In a gate valve's air cylinder, this rod ties the piston to a yoke below. Take heights from the floor of the yoke's seat, which is 20 mm wide and 5 mm deep.

An M10 screw comes up through that floor and reaches 15.5 mm. The piston's seat, 20 mm wide and 3 mm deep, has its floor at 129.5 mm; above it an M12 × 1.25 thread runs 18 mm. Between them the rod slides through a cap with a 20 mm bush and a 20 × 2.5 mm O-ring. The cap's lower face is at 97.5 mm with the piston down, and at 13.5 mm after the 84 mm stroke. The cap goes on over the rod's lower end. The fitter must be able to hold the rod still while tightening its screws.

Air at 0.65 MPa pulls with 1.07 kN and pushes with 1.28 kN. Life is a million cycles at up to 60 °C, and the yearly need is 1,000.

Wear decides the material: a million cycles of 2 × 84 mm rub 168 km of rod past the bush and ring. C45 steel is turned, ground and hard chromed for that. The finished 19.94 mm leaves 0.06 mm of play in the bush.

The rod is 129.5 mm long between the two seats. Its upper shoulder takes the push, so of the air's force the M12 thread carries only the pull. At the thread's relief, 10.2 mm across, that is 1,070 N / 82 mm² = 13 MPa. The relief lets the thread run out, so the shoulder seats fully.

Two flats, 17 mm apart, take a spanner. They run from 5 to 12.5 mm, just above the yoke. Their rounded upper ends stop just below 13 mm, so at full stroke they stay over 0.5 mm short of the cap. A millimetre higher, their edges would enter the bush.

The lower end is tapped M10, 19 mm deep, for the 15.5 mm of screw. Its 1 mm chamfer opens the O-ring gently as the cap goes on. The ring, squeezed by about 0.4 mm in its groove, then sinks that far into the flats, and square upper ends could cut it on its way out. They are therefore rounded by 0.5 mm, which reaches deeper than the ring sinks, and all the flats' edges are polished.

This is the model, in FreeCAD:

```python
"""Piston rod."""

import FreeCAD as App
import Part
from FreeCAD import Vector

PITCH = {3: 0.5, 4: 0.7, 5: 0.8, 6: 1, 8: 1.25, 10: 1.5, 12: 1.25}
TAP_DEPTH = {3: 7, 5: 10, 6: 16, 8: 16, 10: 19, 12: 21}
BOX_H = 302
YOKE_Z = 49
CYL_L = 167
CYL_Z = BOX_H - CYL_L
CIRCLIP_GROOVE = (56, 4.5, 2.15)
CIRCLIP_T = 2
CAP_L = 28
CAP_Z = CIRCLIP_GROOVE[1] + CIRCLIP_T
HUB_H = 2
PISTON_SEAT = 3
BUMPER_T = 3
PISTON_Z = CAP_Z + CAP_L + BUMPER_T - HUB_H
ROD_D, ROD_PLAY, ROD_SEAT, ROD_END, ROD_RELIEF = 20, 0.06, 5, 16, (10.2, 3)
ROD_L = CYL_Z + PISTON_Z + PISTON_SEAT - YOKE_Z + ROD_SEAT
ROD_FLATS, ROD_FLAT_Z, ROD_FLAT_W, ROD_FLAT_R = 17, 9, 8, 0.5  # the width includes the rounding of the upper ends


def tap(size):
    depth = TAP_DEPTH[size]
    thread = Part.makeCylinder(size / 2, depth)
    drill = Part.makeCylinder((size - PITCH[size]) / 2, depth + 3 * PITCH[size])
    return thread.fuse(drill)


def ring(outer, inner, height, z):
    base = Vector(0, 0, z)
    return Part.makeCylinder(outer / 2, height, base).cut(Part.makeCylinder(inner / 2, height, base))


rod = Part.makeCylinder((ROD_D - ROD_PLAY) / 2, ROD_L)
rod = rod.fuse(Part.makeCylinder(12 / 2, ROD_END, Vector(0, 0, ROD_L)))  # M12 x 1.25
rod = rod.removeSplitter()
ends = [e for e in rod.Edges
        if min(abs(e.CenterOfMass.z), abs(e.CenterOfMass.z - ROD_L - ROD_END)) < 1e-6]
rod = rod.makeChamfer(1, ends)

rod = rod.cut(ring(2 * ROD_RELIEF[0], ROD_RELIEF[0], ROD_RELIEF[1], ROD_L))
# The flats' upper ends are rounded, and polished, to spare the cap's O-ring.
# The rounding is set out from the full ROD_D, so it crosses the finished surface.
flat_end = ROD_FLAT_Z + ROD_FLAT_W / 2 - ROD_FLAT_R
shoulder = Part.makeCylinder(ROD_D / 2, ROD_FLAT_W, Vector(0, 0, flat_end))
shoulder = shoulder.makeFillet(ROD_FLAT_R, [e for e in shoulder.Edges if abs(e.CenterOfMass.z - flat_end) < 1e-6])
for y in (-ROD_FLATS / 2 - ROD_D, ROD_FLATS / 2):
    corner = Vector(-ROD_D / 2, y, ROD_FLAT_Z - ROD_FLAT_W / 2)
    rod = rod.cut(Part.makeBox(ROD_D, ROD_D, ROD_FLAT_W, corner).cut(shoulder))
rod = rod.cut(tap(10))

result = rod.removeSplitter()
Part.show(result)
```
